Round the push button of a mains safety switch, an evenly lit ring shows green or red. The same part carries the button's soft membrane and guides the pusher below it.

All ovals have centres 17.5 mm apart and share one middle; z is measured from the body's axis.

- The housing face, z 23.5 to 26, has an oval hole of radius 11. In its underside a groove 1 mm wide and 0.2 deep runs at radius 12.5.
- The membrane, radius 8.3, has its underside at z 24.8. Two soft strips 7.4 wide cross the ring at that level, at the middle of its long sides.
- The pusher, radius 6.6, slides inside. Its end lugs, 34.3 mm overall, need a stop at z 22.
- Light comes from a board at z 17.
- The membrane is moulded on afterwards, so the joint to the face must be firm and tight (IP55).
- Yearly need: 40,000.

The part must pass light, so it is injection moulded in a diffusing, smoked polycarbonate from a polished tool.

A 1.5 mm flange under the face reaches 3 mm past the hole. It carries a ridge 0.7 mm wide and 0.5 high for ultrasonic welding. The ridge's section, 0.20 mm², about fills the groove's 0.19. The flange's lower face, at z 22, also stops the pusher's lugs.

The ring passes through the face with 0.1 mm to spare and ends flush. Inside, a ledge at z 24.8 gives the membrane 1.4 mm of width to bond to, between radius 6.9 and 8.3. The opening leaves 0.3 mm round the pusher and widens downward with draft.

The visible band is 2.6 mm wide. The strips cut through its top only. Below them 2.8 mm of height remains, so it stays one piece.

CAD program (CadQuery, mm):

```python
"""Light ring. Diffusing ring round the button. Its flange is welded under the face; the membrane is then moulded onto its inner ledge."""

import math

import cadquery as cq

R = 32
FACE = 26
WALL = 2.5
DRAFT = 0.5
ROOF = FACE - WALL
BUTTON_RUN = 17.5
OPENING_R = 6.9
MEMBRANE_R = 8.3
RING_R = 11
STRIP_W = 7.4
LEDGE = FACE - 1.2
LENS_Z, WELD_LAND = ROOF - 1.5, 3  # the flange's underside, and its reach past the hole
WELD_RIDGE = (0.7, 0.1, 0.5)


def oval(radius, z):
    return cq.Workplane("XY", origin=(0, 0, z)).slot2D(BUTTON_RUN + 2 * radius, 2 * radius)


def weld_seam(radius, base, top, height):
    """Down the middle of the flange's land: the energy director of the ultrasonic weld."""
    middle = radius - WELD_LAND / 2
    slope = math.degrees(math.atan((base - top) / 2 / height))
    outer = oval(middle + base / 2, ROOF).extrude(height, taper=slope)
    inner = oval(middle - base / 2, ROOF).extrude(height, taper=-slope)
    return outer.cut(inner)


ring = (
    oval(RING_R + WELD_LAND, LENS_Z).extrude(ROOF - LENS_Z)  # flange
    .union(weld_seam(RING_R + WELD_LAND, *WELD_RIDGE))
    .union(oval(RING_R - 0.1, ROOF).extrude(WALL))
    .cut(oval(MEMBRANE_R, LEDGE).extrude(WALL))
    .cut(cq.Workplane("XY", origin=(0, 0, LEDGE)).rect(STRIP_W, 2 * R).extrude(WALL))
)

# the opening widens downwards from the ledge
depth = LEDGE - LENS_Z
opening_bottom_r = OPENING_R + depth * math.tan(math.radians(DRAFT))
ring = ring.cut(oval(opening_bottom_r, LENS_Z).extrude(depth, taper=DRAFT))

result = ring
```
